The side beams of an enclosed milling machine have T-slots open to the outside, where they collect dust and look unfinished. Close four on each beam.

- Slot: mouth 6.5 mm wide, lips 2 mm thick, then 11 mm wide inside, 9 mm deep from the face.
- In two of the four slots, 11 mm round access holes for screws break through the mouth, centred on it. They must be hidden too.
- The beam runs 1,340 mm between two posts, whose faces stand 7.5 mm further out than the beam's.
- No load except a cleaning cloth. Indoors, 10 to 40 °C.
- Fitted by hand from outside after the screws are tight, and removable to reach them again.

We need 960 a year.

The cover has to go in from the front and come out again, so it snaps behind the slot's lips. I use a flexible PVC, extruded and cut to length, because the section is constant and the legs must fold inward.

The head is 12 mm wide and 1 mm thick. That hides the 11 mm access holes with 0.5 mm to spare on each side, and it stays well below the posts' faces.

Two legs, each 1 mm thick, go into the mouth. They measure 6.4 mm across, against 6.5 mm. Their barbs spread to 7.3 mm, so each catches 0.4 mm behind a lip. The barb starts 2.1 mm under the head, which leaves 0.1 mm of play on the 2 mm lip. Below it the legs taper to 6 mm, so they find the slot by themselves.

At 1,338 mm long, the cover has 1 mm free at each post.

The model, in CadQuery:

```python
"""Slot cover."""

import cadquery as cq

DEPTH = 1500
POST = 80
SPAN_Y = DEPTH - 2 * POST
SLOT = (6.5, 2, 11, 9)  # T-slot for M6 nuts: mouth, lip, width, depth


def slot_cover_section():
    w, lip = SLOT[0] / 2 - 0.05, SLOT[1] + 0.1
    half = [(w - 1, 0), (w - 1, -lip - 2), (w - 0.2, -lip - 2), (w + 0.45, -lip), (w, -lip), (w, 0), (6, 0), (6, 1)]
    return cq.Workplane("XY").polyline(half + [(-x, y) for x, y in reversed(half)]).close()


cover = slot_cover_section().extrude(SPAN_Y / 2 - 1, both=True)

result = cover
```
